This part closes the underside of a rocker's steel case, 305 mm wide, and carries the motor bracket. x runs forward from the rocking axis, y from the centre plane.

The case has 17 mm inturned flanges along both sides up to x 128, with M4 threads at x −82, 6 and 94, y ±143.5. Its rear wall's inner face is at x −113.5, its side walls' inner faces at y ±151, and its front edge ends at x 138. The bracket, about 1.7 kg with its motor and crank, has M4 threads at x −94 and 6, y −96 and 4. It is also fixed to the case's top and rear wall, which take the crank's force of up to 280 N. Feet at x −99 and 115, y ±146 carry 17 kg in all.

A hand must reach the crank from below and behind: keep 75 mm open about y 90, from the rear to x −35. The cover over this is held by an M4 screw from below at (−21, 90). An earth lead ends at (−104, −118), M4. Spills may run in. We build 1,000 a year.

The feet lie directly under the case's flanges, so the 17 kg passes straight into the case and the plate holds little more than the drive. That allows 1.2 mm DC01 sheet, laser cut, bent and powder coated.

The front edge runs 37 mm past the last screws, so I turn it up at 60° over 12 mm to stiffen it. The lip's tip stops at x 137, short of the case's edge, and the lip is 300 mm wide, which leaves 1 mm to each side wall. A gap of 0.2 mm would be too tight: powder of about 0.08 mm on lip and wall takes 0.16 mm of it, and the width of a folded case can vary by 0.5 mm.

The access opening is 80 mm wide and runs from the rear edge to x −29. Case and bracket screws pass through 4.5 mm holes. The sheet is too thin for a good M4 thread, so the cover's screw gets a pressed-in nut in a 5.4 mm hole, and the earth lead a pressed-in stud in a 4 mm hole. Powder would insulate the earth lead from the plate, so I have this hole and a 10 mm spot round it on the inside masked before coating.

CAD program (CadQuery, mm):

```python
"""Bottom plate. z = 0 is the bench; the feet hold the plate 6 mm above it."""

from math import cos, radians, sin, tan
import cadquery as cq

M4_CLEAR = 4.5
CLINCH = {4: (5.4, 7.9), 5: (6.4, 8.7)}  # hole and body of a self-clinching nut
STUD_D = 4  # a self-clinching stud and its hole
SHEET = 1.5
THIN = 1.2
SEAM, RELIEF = 0.2, 1.5  # gap to the case's rear wall; the case's bend relief, as wide as its sheet is thick
LIP_GAP = 1  # from the lip to each side wall, for powder and the spread of a folded case
FOOT_H = 6
REAR = -115
HALF_W = 152.5
BOTTOM_END, BOTTOM_LIP = 128, 12
BOTTOM_SCREWS = [(x, y) for x in (-82, 6, 94) for y in (-143.5, 143.5)]
BOND = (-104, -118)  # the bottom plate's earth stud; mask its hole and a 10 mm spot inside from the powder
COVER_Y = 90
COVER_SCREW_X = -21
OPENING_W = 80
OPENING_END = -29
CRANK_X = -44
BRACKET_SCREWS = [(CRANK_X + x, y) for x in (-50, 50) for y in (-96, 4)]


def slanted(angle):
    """The direction that rises by this angle from +x."""
    return cq.Vector(cos(radians(angle)), 0, sin(radians(angle)))


WALL = REAR + SHEET

start, fold = WALL + SEAM, BOTTOM_END + 2 * RELIEF
lip = cq.Vector(fold, 0, FOOT_H) + slanted(60) * BOTTOM_LIP
lip_top = lip + slanted(150) * THIN
inner_fold = fold - THIN * tan(radians(30))

# the sheet with its bent lip
bent = (
    cq.Workplane("XZ")
    .polyline([
        (lip.x, lip.z),
        (fold, FOOT_H),
        (start, FOOT_H),
        (start, FOOT_H + THIN),
        (inner_fold, FOOT_H + THIN),
        (lip_top.x, lip_top.z),
    ])
    .close()
    .extrude(HALF_W - RELIEF - LIP_GAP, both=True)
    .edges(cq.selectors.NearestToPointSelector((fold, 0, FOOT_H)))
    .fillet(2 * THIN)
    .edges(cq.selectors.NearestToPointSelector((inner_fold, 0, FOOT_H + THIN)))
    .fillet(THIN)
)

base = cq.Workplane("XY", origin=(0, 0, FOOT_H))
floor = (
    base.moveTo(start, 0)
    .rect(BOTTOM_END - start, 2 * HALF_W, centered=(False, True))
    .extrude(THIN)
)
opening = (
    cq.Workplane("XY", origin=(0, 0, FOOT_H))
    .moveTo(REAR, COVER_Y)
    .rect(2 * (OPENING_END - REAR), OPENING_W)
    .extrude(THIN)
    .edges("|Z")
    .fillet(2)
)

plate = (
    bent.union(floor)
    .cut(opening)
    .copyWorkplane(cq.Workplane("XY", origin=(0, 0, FOOT_H)))
    .pushPoints(BOTTOM_SCREWS + BRACKET_SCREWS)
    .circle(M4_CLEAR / 2)
    .cutBlind(THIN)
    .pushPoints([(COVER_SCREW_X, COVER_Y)])
    .circle(CLINCH[4][0] / 2)
    .cutBlind(THIN)
    .pushPoints([BOND])
    .circle(STUD_D / 2)
    .cutBlind(THIN)
)

result = plate
```
